Between an air cylinder and the yoke of an ultrasonic wedge sits a small joint that lets the wedge swivel as the pipe wanders. Datum is the yaw axis, at the joint's mid-height. The cylinder's plate lies 20 mm above; its 16 mm shoulder screw runs down the yaw axis in two polymer bushes, 18 mm outside and 12 long, with flanges 1 mm thick. An 8 mm pin hangs 7 mm into the joint, 19 mm ahead of the axis, and must limit yaw to ±3°. The yoke's rear face is 62 mm ahead; it rolls on a 16 mm shoulder screw with an M12 thread, and has a slack hole for an 8 mm stop pin, 20 mm to one side. A fixed bracket leaves 68 mm of width. The wedge, 155 mm ahead, can push with 480 N. The place is wet. Eighteen are needed yearly.

Two crossed pivots in one piece ask for accurate bores at right angles, so I mill a block of 6061-T6, 56 × 81 × 38 mm, and anodise it.

It is 56 wide: at 3° of yaw its nose moves 3 mm, and 6 mm is free on each side. The nose ends 61 mm ahead, which leaves 1 mm for the yoke's bush flange.

The yaw bore is 18 mm, reamed through for both bushes. At 480 N the moment is 74 N m. With the bushes' middles 26 mm apart each carries 2.9 kN, or 15 MPa on its 16 × 12 mm.

The yaw stop is a 10 mm hole round the 8 mm pin: 1 mm at 19 mm radius is 3°.

For the roll screw, the nose has a 16 mm seat, 9.7 mm deep, ahead of the M12 thread. The shoulder stands in it, so bending doesn't fall on the thin neck of the thread. A reamed 8 mm hole beside it holds the roll stop's pin.

CAD program (FreeCAD, mm):

```python
"""Knuckle."""

import math

import FreeCAD as App
import Part
from FreeCAD import Vector


def pm(size):
    """The size to either side."""
    return (-size, size)


PITCH = {3: 0.5, 4: 0.7, 5: 0.8, 6: 1, 8: 1.25, 10: 1.5, 12: 1.75, 16: 2, 20: 2.5}  # ISO 261 coarse threads
LEAD_IN = 0.5
FLOAT_YAW = 3
PIVOT_D = 16
BUSH_D = 18
KNUCKLE_H = 38
KNUCKLE_NOSE = 61
STOP_PIN_D = 8
YAW_PIN = 19
ROLL_PIN = 20
SHOULDER_IN = 10
END_PLAY = 0.3  # the seats of the yaw and roll screws are this much shallower, so that the heads never clamp the bushes when the shoulders are screwed home
SHOULDER_SEAT = SHOULDER_IN - END_PLAY
SIDES = {"+X": (1, 0, 0), "-X": (-1, 0, 0), "+Y": (0, 1, 0), "-Y": (0, -1, 0), "+Z": (0, 0, 1), "-Z": (0, 0, -1)}


def spots(side, level, points):
    """Places on the face that looks to one side; the points give the other two coordinates, and z points out of the face."""
    k = "XYZ".index(side[1])
    turn = App.Rotation(Vector(0, 0, 1), Vector(*SIDES[side]))
    return [App.Placement(Vector(*p[:k], level, *p[k:]), turn) for p in points]


def block(x, y, z):
    """A box between two values of each coordinate."""
    return Part.makeBox(abs(x[1] - x[0]), abs(y[1] - y[0]), abs(z[1] - z[0]), Vector(min(x), min(y), min(z)))


def spun(*profile):
    """The solid that a profile of (radius, z) sweeps about z."""
    corners = [Vector(r, 0, z) for r, z in profile]
    face = Part.Face(Part.makePolygon(corners + corners[:1]))
    solid = face.revolve(Vector(0, 0, 0), Vector(0, 0, 1), 360)
    if solid.Volume < 0:
        solid.reverse()
    return solid


def sink(part, side, level, points, *steps):
    """Round holes of one profile: (diameter, depth) from the mouth down."""
    profile = [(0, 0)] + [(d / 2, -depth) for d, depth in steps]
    if steps[-1][0]:
        profile.append((0, -steps[-1][1]))
    for spot in spots(side, level, points):
        hole = spun(*profile)
        hole.Placement = spot
        part = part.cut(hole)
    return part


def point(d):
    """The height of a 118 degree drill point."""
    return d / 2 / math.tan(math.radians(59))


def drill(part, side, level, points, d, depth, blind=False):
    return sink(part, side, level, points, (d, 0), (d, depth), *([(0, depth + point(d))] if blind else []))


def ream(part, side, level, points, d, depth, blind=False):
    """A seat with a lead-in; a blind one ends in its pilot hole."""
    end = [(d - 0.2, depth), (d - 0.2, depth + 1), (0, depth + 1 + point(d - 0.2))] if blind else []
    return sink(part, side, level, points, (d + 2 * LEAD_IN, 0), (d, LEAD_IN), (d, depth), *end)


def tap(part, side, level, points, m, depth, blind=False):
    """A thread; a blind one is drilled three pitches deeper."""
    core, below = m - PITCH[m], depth + 3 * PITCH[m]
    end = [(core, depth), (core, below), (0, below + point(core))] if blind else []
    return sink(part, side, level, points, (m, 0), (m, depth), *end)


def shoulder_seat(part, side, level, points):
    """For an ISO 7379 screw of 16 with M12: the seat takes the bending off its neck."""
    part = tap(part, side, level, points, 12, SHOULDER_SEAT + 22, blind=True)
    return drill(part, side, level, points, PIVOT_D, SHOULDER_SEAT)


def stop_hole(radius, angle):
    """The hole that lets a stop pin swing so far to each side."""
    return round(STOP_PIN_D + 4 * radius * math.sin(math.radians(angle) / 2), 1)


top = KNUCKLE_H / 2
piece = block(pm(28), (-KNUCKLE_NOSE, 20), pm(top))
piece = ream(piece, "+Z", top, [(0, 0)], BUSH_D, KNUCKLE_H)
piece = drill(piece, "+Z", top, [(0, -YAW_PIN)], stop_hole(YAW_PIN, FLOAT_YAW), 10, blind=True)
piece = shoulder_seat(piece, "-Y", -KNUCKLE_NOSE, [(0, 0)])
piece = ream(piece, "-Y", -KNUCKLE_NOSE, [(ROLL_PIN, 0)], STOP_PIN_D, 12, blind=True)

result = piece.removeSplitter()
Part.show(result)
```
